This plate is the outer half of a double wall in a small walking toy. It carries two turning cranks and the fixed pivots of two legs. Positions are (forward, up) in mm from the drive shaft.

- Drive shaft, 8 mm, turns at (0, 0).
- Crank discs, 30 mm across and 3 mm thick, turn at (±33.5, 0) and lie flush with the plate. Behind them, 36 mm flanges must not pass through.
- Pivot pins with 3.1 x 3 mm tenons enter at (±37, 24.5) and (±65.5, -13).
- Two deck tabs, 7.3 mm wide, pass through at (±7.3, 17). The deck is 2.8 to 3.2 mm thick and seats with its lower face at 15.5, so a thicker board reaches higher.
- A bottom plate, 3 mm thick and 17 mm wide here, crosses the lower edge with its top face at -16.25.
- Links sweep 0.15 mm off the outer face, so nothing may stand proud.
- A blocked leg puts up to 56 N on a lower pivot, at which the pivot's pin breaks.
- Indoor use; 4,000 a year.

Everything this plate holds lies in one plane and the links need a flat face, so it is a single outline laser-cut from 3 mm MDF, 143.5 x 51.25 mm.

The crank openings are 30.6 mm. That gives the wooden discs 0.6 mm of play and still stops the 36 mm flanges. The outline follows the openings at a radius of 22 mm, leaving 6.7 mm of wood at the ends; under them the straight lower edge leaves 3.95 mm. The shaft hole is 8.4 mm.

Each lower pivot sits on an arm 12.5 mm high. With 56 N acting 11 mm out from where the arm leaves the round, the stress is 56 x 11 / (3 x 12.5²/6) = 8 MPa, against about 23 for MDF.

Pin holes are 3.25 mm square and the deck slots 3.25 mm high, so board up to 3.2 mm still enters. A notch 17.15 mm wide and 3 mm deep takes the bottom plate.

CAD program (build123d, mm):

```python
"""Outer side plate."""

from build123d import *

BOARD = 3  # the thinnest stock MDF
BOARD_TOL = 0.2  # MDF to 6 mm is sold this much over or under its thickness (EN 622-1)
FIT = 0.15  # a slot or square hole is this much over the cut width of the tab that is glued in it
BOARD_FIT = BOARD_TOL + 0.05  # and this much over the board's thickness
SLOT = BOARD + BOARD_FIT
SLOT_SHIFT = BOARD_TOL / 2  # of a slot, away from the face on which its board seats
CRANK_X = 33.5
UPPER_PIVOT = (37, 24.5)
LOWER_PIVOT = (65.5, -13)
LINK_W = 12.5
LOBE_R = 7.5  # round the upper pivot
GUARD_R = 22  # round the crank
PLATE_TOP = UPPER_PIVOT[1] + LOBE_R
PLATE_BOTTOM = LOWER_PIVOT[1] - LINK_W / 2
DECK_Z = 17  # to the middle of the board
TAB_X = 7.3
TAB_W = 7.3
BOTTOM_NECK_W = 17  # in the halvings
DISC_D = 30
DISC_PLAY = 0.6  # wood in wood
SHAFT_HOLE = 8.4


def board(outline, thickness=BOARD):
    """A piece cut from the board."""
    with BuildPart() as piece:
        extrude(outline.sketch, thickness / 2, both=True)
    return piece.part


slot_w = TAB_W + FIT

with BuildSketch() as outline:
    with Locations((0, PLATE_BOTTOM)):
        Rectangle(2 * UPPER_PIVOT[0], PLATE_TOP - PLATE_BOTTOM, align=(Align.CENTER, Align.MIN))
    with Locations((0, UPPER_PIVOT[1])):
        SlotCenterToCenter(2 * UPPER_PIVOT[0], 2 * LOBE_R)
    with Locations((0, LOWER_PIVOT[1])):
        SlotCenterToCenter(2 * LOWER_PIVOT[0], LINK_W)
    SlotCenterToCenter(2 * CRANK_X, 2 * GUARD_R)
    with Locations((0, PLATE_BOTTOM)):
        Rectangle(4 * LOWER_PIVOT[0], GUARD_R, align=(Align.CENTER, Align.MAX), mode=Mode.SUBTRACT)
        Rectangle(BOTTOM_NECK_W + FIT, 2 * BOARD, mode=Mode.SUBTRACT)  # halving for the bottom plate
    Circle(SHAFT_HOLE / 2, mode=Mode.SUBTRACT)
    with GridLocations(2 * CRANK_X, 0, 2, 1):
        Circle((DISC_D + DISC_PLAY) / 2, mode=Mode.SUBTRACT)
    with Locations(*[(end * x, z) for end in (1, -1) for x, z in (UPPER_PIVOT, LOWER_PIVOT)]):
        Rectangle(SLOT, SLOT, mode=Mode.SUBTRACT)
    with Locations(*[(end * TAB_X, DECK_Z + SLOT_SHIFT) for end in (1, -1)]):
        Rectangle(slot_w, SLOT, mode=Mode.SUBTRACT)

result = board(outline)
```
